A toy robot's arm turns in the trunk wall and must slip at about 100 mN m when a child forces it, up to 105° each way. Design the turning piece that carries the arm; 200,000 a year.

Datum: the trunk's outer face on the shoulder axis; outward positive.
- Trunk wall: 0 to −2, bore 14.25 mm.
- Driving crank: friction ring 14 mm across, facing out at −3.5, bore 5.25. In that ring is a groove 3.3 deep, out to 5.8 mm radius, spanning 140° each way from the top. The groove's ends must limit the slip.
- Spring: 6.6 mm inside, 48 N, from −8 to −15, then a washer with a 3.2 mm hole. This part must hold the washer.
- Upper arm, inner half: wall from +1.5, central hole 5.2 mm, two 3.15 mm holes 8.5 mm before and behind the axis.
- Upper arm, outer half: 5.1 mm socket with its floor at +14.7, clamped by a screw from outside.

Because the piece both turns in the wall and rubs on the crank, it is acetal, which runs dry. All its features lie along the axis, so it moulds between two plates.

A journal just under 14 mm fills the trunk's bore, and its end is the clutch face. A 26 mm flange, 1.2 mm thick, runs 0.3 mm outside the trunk. A tab on it, 10 mm wide, reaches 18.3 mm above the axis, behind the top edge of the shoulder's cap. The journal is cored from the arm side, to keep its walls near 1.6 mm.

One column, about 4.8 mm at its tips, runs right through. Its inner end passes crank and spring and takes the washer's screw; its outer end takes the arm's screw. The two pilot holes stop 1.7 mm apart.

The lug on the clutch face spans 70°: the groove's 280° less 70° leaves 105° each way. Two 2.9 mm pegs carry torque to the arm. At slip each bears 100 / 17 = 5.9 N, so the arm's screw only has to clamp.

The model, in CadQuery:

```python
"""Shoulder hub. Turns in the trunk's wall and carries the arm; its column takes the crank and the clutch spring.
x runs outward along the shoulder axis, z up; the datum, the trunk's outer face, lies at x = -12.7."""

import math
import cadquery as cq

SIDE = "YZ"
WALL = 1.6
CORE_DRAFT = 0.6
PILOT_D = 1.8  # thread-forming pan heads, one at each end of the column
HUB_FACE_X, HUB_FLANGE_T, HUB_FLANGE_D, HUB_TAB_Z, HUB_JOURNAL_D = -11.2, 1.2, 26, 18.3, 14
CLUTCH_X = -16.2
CRANK_X = (-18.9, -20.7)
COLUMN_D = 5
COLUMN_END = 2
CLUTCH_LUG, CLUTCH_LUG_R, CLUTCH_LUG_H, HUB_PEGS = 70, 5.6, 3.1, [(-8.5, 0), (8.5, 0)]
SPRING_FITTED = 7


def tan(degrees):
    return math.tan(math.radians(degrees))


def polar(radius, degrees):
    return radius * math.cos(math.radians(degrees)), radius * math.sin(math.radians(degrees))


def turned(profile):
    """A profile of (x, radius) points turned about the shoulder axis."""
    return cq.Workplane("XY").polyline(profile).close().revolve(360, (0, 0, 0), (1, 0, 0))


def cone(d, tip, root):
    """A boss or a cored hole: d across at its tip, growing by the draft toward its root."""
    root_r = d / 2 + abs(root - tip) * tan(CORE_DRAFT)
    return turned([(tip, 0), (tip, d / 2), (root, root_r), (root, 0)])


def pilot_hole(x, side, depth):
    """A pilot hole with a lead-in, running from x toward side."""
    r = PILOT_D / 2
    return turned([
        (x - side, 0),
        (x - side, r + 0.35),
        (x, r + 0.35),
        (x + side * 0.4, r + 0.04),
        (x + side * depth, r + 0.04 - depth * tan(CORE_DRAFT)),
        (x + side * depth, 0),
    ])


face, back, r = HUB_FACE_X, HUB_FACE_X - HUB_FLANGE_T, HUB_JOURNAL_D / 2
end = CRANK_X[1] - SPRING_FITTED

# flange with its tab
tab = (
    cq.Workplane(SIDE, origin=(back, 0, HUB_TAB_Z - 9 / 2))
    .rect(10, 9)
    .extrude(HUB_FLANGE_T)
    .edges("|X")
    .fillet(1.5)
)
hub = cq.Workplane(SIDE, origin=(back, 0, 0)).circle(HUB_FLANGE_D / 2).extrude(HUB_FLANGE_T).union(tab)

# hollow journal
hub = hub.union(cone(2 * r - 0.05, CLUTCH_X, back))
hub = hub.cut(cone(2 * (r - WALL), CLUTCH_X + WALL, face + 1))

# column
for tip in (end, COLUMN_END):
    hub = hub.union(cone(COLUMN_D - 0.22, tip, CLUTCH_X + WALL / 2))

# pegs
for y, z in HUB_PEGS:
    hub = hub.union(cone(2.9, face + 2.5, face).translate((0, y, z)))

# clutch lug
start, stop = 90 - CLUTCH_LUG / 2, 90 + CLUTCH_LUG / 2
lug = (
    cq.Workplane(SIDE, origin=(CLUTCH_X, 0, 0))
    .moveTo(*polar(2, start))
    .lineTo(*polar(CLUTCH_LUG_R, start))
    .threePointArc(polar(CLUTCH_LUG_R, 90), polar(CLUTCH_LUG_R, stop))
    .lineTo(*polar(2, stop))
    .threePointArc(polar(2, 90), polar(2, start))
    .close()
    .extrude(-CLUTCH_LUG_H)
)
hub = hub.union(lug)

# screw holes
hub = hub.cut(pilot_hole(end, 1, 12)).cut(pilot_hole(COLUMN_END, -1, 16))

result = hub
```
